- What it does: gathers infrared echoes (940 nm) that arrive level from all sides, and sends them down to one upward-looking receiver on a toy quadcopter.
- Where it sits: on top of a sensor housing, in a round hole of 5.35 mm diameter that is straight for 2.4 mm. The housing's top face is the datum.
- The receiver stands on the hole's axis. It is 2.9 mm in diameter with a domed top, 2.5 mm above the datum.
- It should look black from outside.
- It is the highest point of the aircraft, so it meets the floor first when 71 g comes down upside down from 1 m.
- Fixed for good, with cement.
- 100,000 a year, and the cost leaves no room for a coated mirror or a second optical part.

A mirror that needs no coating is possible if the light stays inside clear plastic. A conical dimple in the top, sloping at 45 degrees, meets level light at 45 degrees. Polycarbonate's critical angle is about 40 degrees (refractive index near 1.57), so the light is reflected fully, straight down. The dimple is 1.4 mm in radius, matching the receiver below it.

Polycarbonate also stands knocks, and a dye can make it black to the eye yet clear to infrared. It is injection moulded, parted at the flange, so the seam stays off the optical faces.

The spigot is 5.2 mm across and 2.4 mm long, with 0.15 mm for cement, and a small flange stops it on the housing. Above that the body steps down to a 4.2 mm tube ending 6 mm up. A 3.2 mm bore from below clears the receiver and runs on at full width to a flat end 2.8 mm above the datum, about 3.1 mm across. If it tapered over the dome to a flat 1.2 mm across, only light that meets this flat would go straight on, because the taper would reflect the rest. The dimple's own bottom is flat out to 0.2 mm from the axis, so the small flat would lie under just (0.6² - 0.2²) / (1.4² - 0.2²) = 0.17, a sixth, of the mirror's area. The full width takes in the whole mirror, stays 0.3 mm above the dome and leaves over 0.7 mm of wall. The range still has to be tested. A small rounded hood stands on one side.

The model, in build123d:

```python
"""Turret. Black, but clear to infrared; z = 0 lies on the sensor housing's top face."""

import math
from build123d import *

DRAFT = 1.0  # degrees
TURRET_D, TURRET_TUBE_D, TURRET_H, TURRET_SPIGOT = 5.2, 4.2, 6, 2.4
MIRROR_R = 1.4
LED_NOTCH = 3.2


def lean(height, draft=DRAFT):
    return abs(height) * math.tan(math.radians(draft))


def outline(points, rounds=None):
    """A polygon that faces up, whichever way round its corners run; rounds gives some corners a radius, by their number."""
    backward = sum(a[0] * b[1] - b[0] * a[1] for a, b in zip(points, points[1:] + points[:1])) < 0
    face = Face(Wire.make_polygon(points[::-1] if backward else points))
    for k, radius in (rounds or {}).items():
        face = face.fillet_2d(radius, [face.vertices().sort_by_distance(Vector(points[k]))[0]])
    return face


def pin(x, y, z0, z1, d, draft=0.6):
    """A round boss, peg or core pin of diameter d at z0 that narrows toward z1."""
    plane = Plane((x, y, z0), x_dir=(1, 0, 0), z_dir=(0, 0, math.copysign(1, z1 - z0)))
    if not draft:
        return Solid.make_cylinder(d / 2, abs(z1 - z0), plane)
    return Solid.make_cone(d / 2, d / 2 - math.copysign(lean(z1 - z0, draft), draft), abs(z1 - z0), plane)


with BuildPart() as turret:
    with BuildSketch(Plane.XZ):
        r, tube = TURRET_D / 2, TURRET_TUBE_D / 2
        add(outline([(0, -TURRET_SPIGOT), (r - 0.3, -TURRET_SPIGOT), (r, 0.3 - TURRET_SPIGOT), (r, 0), (r + 0.45, 0), (r + 0.4, 0.5), (r, 0.9), (r - 0.1, 2.6), (tube, 3.4),
                     (tube - 0.05, TURRET_H - 0.25), (tube - 0.3, TURRET_H), (MIRROR_R, TURRET_H), (0.2, TURRET_H - MIRROR_R + 0.2), (0, TURRET_H - MIRROR_R + 0.2)]))
    revolve(axis=Axis.Z)
    with BuildPart(mode=Mode.PRIVATE) as hood:
        with BuildSketch(Plane.XZ):
            with BuildLine():
                Polyline((-1.9, 1.9), (-1.95, 0), (1.95, 0), (1.9, 1.9))
                ThreePointArc((1.9, 1.9), (0, 3.8), (-1.9, 1.9))
            make_face()
        extrude(amount=3.4)
        fillet([e for e in hood.faces().sort_by(Axis.Y)[0].edges() if e.center().Z > 0.1], 1.3)
    add(hood.part)
    add(pin(0, 0, -TURRET_SPIGOT, 2.8, LED_NOTCH), mode=Mode.SUBTRACT)  # room for the receiver; the flat end passes light from the whole mirror

result = turret.part
```
